Top platform of a lift, which carries a turntable's slewing ring and its drive. Datum: ring axis, x ahead.

- Ring, on top: foot 168 mm across, eight M8 on a 140 mm circle, two 6 mm dowels at x ±70, 5 mm proud. Its outer part turns 6 mm above the foot's underside.
- Gearmotor, below, at x −147: 50 mm pilot, M5 threads on a 70 mm circle. Gear centres must hold within 0.5 mm.
- Two guide sleeves at (−150, ±68): 32 mm pilots, 54 mm flanges on top, four M5 each on a 43 mm circle.
- Two 10 mm side rails, below, centred on y ±92.5, with tabs 28 mm wide at x ±55.
- Slip ring on the axis: 22 mm body, three M4 on a 35 mm circle; its leads leave below, and the turntable's leads loop above it.
- Switch M8 × 1 at (0, −112); gear cover, M4 at (±89, ±89).

Worst load: 500 N, 376 mm off the axis. 300 a year.

The load tips the ring with 500 × 0.376 = 188 N m, about 670 N on the hardest-pulled M8. A 10 mm S355 plate gives these screws 9 mm of thread, cuts by laser and welds to the rails, whose tabs sit in slots.

Welding pulls the plate out of flat. The ring's seat, 172 mm across, and the two sleeve seats are therefore milled 1 mm deep afterwards. The motor's pilot, the ring's dowel holes and the guide bores are cut in the same set-up, so the gear centres don't depend on the welds.

Two of the motor's screws lie partly under the turning ring, so the heads are sunk 5 mm. One ring dowel has a round hole, on the pinion's side, where position matters most. The other has a slot that accepts pitch error.

A 110 mm opening saves 0.3 kg, and a 50 mm web across it holds the slip ring. The loops of the turntable's leads turn with it, so they must stay above the web. The outline runs out at one side to reach the switch.

The model, in build123d:

```python
"""Lift frame."""

from math import cos, pi, radians, sin
from build123d import *

SIDES = (1, -1)  # left and right, or front and rear
CLEAR = {3: 3.4, 4: 4.5, 5: 5.5, 6: 6.6, 8: 9}  # ISO 273, medium
COUNTERBORE = {5: (10, 5), 6: (11, 6.5), 8: (14, 8)}  # for ISO 4762 heads
LEAD_IN = 0.5
TAB_PLAY = 0.4
WALL_Y = 100
BRIDGE_TAB = 28
DOWEL_SLIP = 6.02
LINK_T = 10
BUSH_FLANGE = 2
END_PLAY = 0.5
LOWER_Y = WALL_Y - END_PLAY - BUSH_FLANGE  # outer faces of the side rails
POST_X = -150
POST_Y = 68
GUIDE_FLANGE = (54, 8)
GUIDE_PILOT = 32
BUSHING_BOLTS = [(21.5 * cos(a), 21.5 * sin(a)) for a in (pi / 4, 3 * pi / 4, 5 * pi / 4, 7 * pi / 4)]
LIFT_T = 10
LIFT_BORE = 110
LIFT_WEB = 50
RAIL_TABS = (-55, 55)
SKIM, RING_SEAT = 1, 172  # the seats of the ring and the guide sleeves are milled flat after welding
DOWEL_SLOT = (7, 6.04)
TETHER_ANGLE = -90
SLIP_RING_D = 22
SLIP_RING_SCREWS = [(17.5 * cos(a), 17.5 * sin(a)) for a in (radians(TETHER_ANGLE + 60 + 120 * k) for k in range(3))]
MODULE = 2
RING_TEETH = 126
PINION_TEETH = 21
PINION_X = -MODULE * (RING_TEETH + PINION_TEETH) / 2
RING_BOLTS, RING_DOWELS = [(70 * cos((k + 0.5) * pi / 4), 70 * sin((k + 0.5) * pi / 4)) for k in range(8)], [(70, 0), (-70, 0)]
TURN_PILOT, TURN_BOLTS = 50, [(35 * cos(a), 35 * sin(a)) for a in (pi / 4, 3 * pi / 4, 5 * pi / 4, 7 * pi / 4)]  # 60 mm flange
ZERO_AT, DOWEL_DEPTH = (0, -112), 6
GEAR_SCREWS = [(x, y) for x in (-89, 89) for y in (-89, 89)]
MAX3 = (Align.CENTER, Align.CENTER, Align.MAX)
AHEAD = (1, 0, 0)


def ears(at, half, across=False):
    return [(at[0], at[1] + s * half) if across else (at[0] + s * half, at[1]) for s in SIDES]


POSTS = ears((POST_X, 0), POST_Y, True)


def drill(plane, points, d, depth, mouth=0):
    """Holes into the piece at hand from a plane; mouth is the diameter of a 90 degree countersink or lead-in."""
    with Locations(plane), Locations(*points):
        Cylinder(d / 2, depth, align=MAX3, mode=Mode.SUBTRACT)
        if mouth:
            Cone(d / 2, mouth / 2, (mouth - d) / 2, align=MAX3, mode=Mode.SUBTRACT)


def seat(plane, points, d, depth):
    """Reamed or bored holes with a lead-in."""
    drill(plane, points, d, depth, d + 2 * LEAD_IN)


def counterbore(plane, points, thread, depth):
    drill(plane, points, CLEAR[thread], depth)
    drill(plane, points, *COUNTERBORE[thread])


def outline(*corners):
    """A polygon whose corners are (x, y) or (x, y, radius)."""
    area = sum(a[0] * b[1] - b[0] * a[1] for a, b in zip(corners, corners[1:] + corners[:1]))
    with BuildSketch(mode=Mode.PRIVATE) as shape:
        Polygon(*[c[:2] for c in corners[::1 if area > 0 else -1]], align=None)
        for corner in corners:
            if len(corner) == 3:
                fillet(shape.vertices().sort_by_distance((*corner[:2], 0))[0], corner[2])
    return shape.sketch


def level(z, up=1):
    """A level plane whose coordinates are x and y, seen from above or, with y reversed, from below."""
    return Plane((0, 0, z), x_dir=AHEAD, z_dir=(0, 0, up))


BUSHING_SCREWS = [(POST_X + x, s * POST_Y + y) for s in SIDES for x, y in BUSHING_BOLTS]
TURN_SCREWS = [(PINION_X + x, y) for x, y in TURN_BOLTS]

edge = LOWER_Y + 12
shape = outline((-182, -96, 24), (-125, -edge, 30), (-30, -edge, 20), (0, ZERO_AT[1] - 22, 16), (30, -edge, 20), (124, -edge, 12), (124, edge, 12), (-125, edge, 30), (-182, 96, 24))
with BuildPart() as frame:
    with BuildSketch():
        add(shape)
        Circle(LIFT_BORE / 2, mode=Mode.SUBTRACT)
        Rectangle(LIFT_BORE + 2, LIFT_WEB)  # a web across the bore carries the slip ring
        Circle(SLIP_RING_D / 2 + 0.5, mode=Mode.SUBTRACT)
        with Locations(*[(x, s * (LOWER_Y - LINK_T / 2)) for x in RAIL_TABS for s in SIDES]):
            Rectangle(BRIDGE_TAB + TAB_PLAY, LINK_T + TAB_PLAY, mode=Mode.SUBTRACT)
    extrude(amount=LIFT_T)
    top, skimmed = level(LIFT_T), level(LIFT_T - SKIM)
    drill(top, [(0, 0)], RING_SEAT, SKIM)
    drill(top, POSTS, GUIDE_FLANGE[0] + 2, SKIM)
    seat(skimmed, POSTS, GUIDE_PILOT, LIFT_T)
    seat(top, [(PINION_X, 0)], TURN_PILOT, LIFT_T)
    counterbore(top, TURN_SCREWS, 5, LIFT_T)  # the slewing ring passes over the heads
    drill(top, BUSHING_SCREWS, 5, LIFT_T)
    drill(top, RING_BOLTS + [ZERO_AT], 8, LIFT_T)  # the switch's is M8 x 1
    drill(top, GEAR_SCREWS + SLIP_RING_SCREWS, 4, LIFT_T)
    seat(skimmed, RING_DOWELS[1:], DOWEL_SLIP, DOWEL_DEPTH)  # blind, so that the dowels are shut in
    with BuildSketch(skimmed), Locations(RING_DOWELS[0]):
        SlotOverall(*DOWEL_SLOT)
    extrude(amount=-DOWEL_DEPTH, mode=Mode.SUBTRACT)
    chamfer(frame.edges(Select.LAST).group_by(Axis.Z)[-1], LEAD_IN)

result = frame.part
```
